- Cover for the servos along a desk robot's open neck, where people touch it. It carries no drive load.
- Datum: the servo's output axis and horn face; X toward the motor end, Z out of the horn.
- Servo case: X −10.2 to 35, Y ±12.35, Z −3 to −35.
- M2 screw holes in its back at X = 8.3 and 32.75, Y = ±10.25, 5.5 mm deep.
- Two sockets in the back at X = 18.5, Y = ±5.3. Each plug is 4 × 9.8 mm, stands 2.5 mm out and is pulled by hand.
- The plate that carries the servo wraps the case down to Z = −5.5.
- The motor draws up to 0.9 A at 12 V for half an hour and needs air.
- 150 a year.

A cover without drive load can be a plain printed cup. In PETG, back wall down and mouth up, it needs no support.

The pocket is 45.7 × 25.2 mm, 0.25 mm clear of the case on each side, with 2.4 mm walls and rounded corners for the hand. It starts at Z = −10.5, so 5 mm of the case stays open to the air between cover and plate, and the two never touch.

The back wall is 2 mm. That lets an M2 × 6 screw go 4 mm into the case, two diameters, and stay clear of the hole's end. One window, 14 × 22.5 mm, bares both sockets and lets a plug be pulled by hand with the cover on. A plug stands only 0.5 mm proud of the back wall, so fingertips have to reach in beside it, and a 7 mm window would leave them just 1.5 mm. At 14 mm they have 5 mm along each long side of a plug, and 2 mm of wall is left to the nearest screw holes.

A 6 × 9 mm vent opens at the motor end, where the heat is. The nose has two more slots, 4 × 5.5 mm.

The part in FreeCAD (millimetres):

```python
"""Drive housing."""

import FreeCAD as App
import Part
from FreeCAD import Vector

WALL = 2.4
PUSH_FIT = 0.25  # a side, between a print and what lies in it
LEAD_IN = 0.4
M2_CLEAR = 2.4
SERVO_L, SERVO_W, SERVO_H, SERVO_NOSE = 45.2, 24.7, 35, 10.2
SERVO_BACK_HOLES = [(x, y) for x in (8.3, 32.75) for y in (-10.25, 10.25)]  # STS3215, back
SERVO_PORT_X = 18.5
SERVO_MID = SERVO_L / 2 - SERVO_NOSE
POCKET_L, POCKET_W = SERVO_L + 2 * PUSH_FIT, SERVO_W + 2 * PUSH_FIT
HOUSING_L, HOUSING_W, HOUSING_ROUND = POCKET_L + 2 * WALL, POCKET_W + 2 * WALL, 4
HOUSING_START = 10.5  # from the horn's face
HOUSING_BACK = 2  # the screws go two diameters into the case
TOL = 1e-4


def rounded_box(length, width, height, radius, x, z):
    """A box with round upright edges, centred on (x, 0), that stands on z."""
    box = Part.makeBox(length, width, height, Vector(x - length / 2, -width / 2, z))
    upright = [e for e in box.Edges if abs(e.Vertexes[0].Z - e.Vertexes[1].Z) > TOL]
    return box.makeFillet(radius, upright)


back = -SERVO_H - HOUSING_BACK
housing = rounded_box(HOUSING_L, HOUSING_W, -HOUSING_START - back, HOUSING_ROUND, SERVO_MID, back)
housing = housing.makeChamfer(0.6, [e for e in housing.Edges if e.CenterOfMass.z < back + TOL])

housing = housing.cut(rounded_box(POCKET_L, POCKET_W, SERVO_H, HOUSING_ROUND - WALL, SERVO_MID, -SERVO_H))
rim = [
    e
    for e in housing.Edges
    if abs(e.CenterOfMass.z + HOUSING_START) < TOL
    and abs(e.CenterOfMass.x - SERVO_MID) < POCKET_L / 2 + TOL
    and abs(e.CenterOfMass.y) < POCKET_W / 2 + TOL
]
housing = housing.makeChamfer(LEAD_IN, rim)

# screws and the window, with room for fingertips beside the plugs
cuts = [Part.makeCylinder(M2_CLEAR / 2, HOUSING_BACK, Vector(x, y, back)) for x, y in SERVO_BACK_HOLES]
cuts.append(rounded_box(14, 22.5, HOUSING_BACK, 1.5, SERVO_PORT_X, back))

# two slots in the nose
for z in (-15.5, -22.5):
    cuts.append(Part.makeBox(2 * WALL, 4, 5.5, Vector(-SERVO_NOSE - 2 * WALL, -8 - 4 / 2, z - 5.5 / 2)))

# vent at the motor
cuts.append(Part.makeBox(2 * WALL, 6, 9, Vector(SERVO_L - SERVO_NOSE, -8 - 6 / 2, -29.5 - 9 / 2)))

for tool in cuts:
    housing = housing.cut(tool)

result = housing
Part.show(result)
```
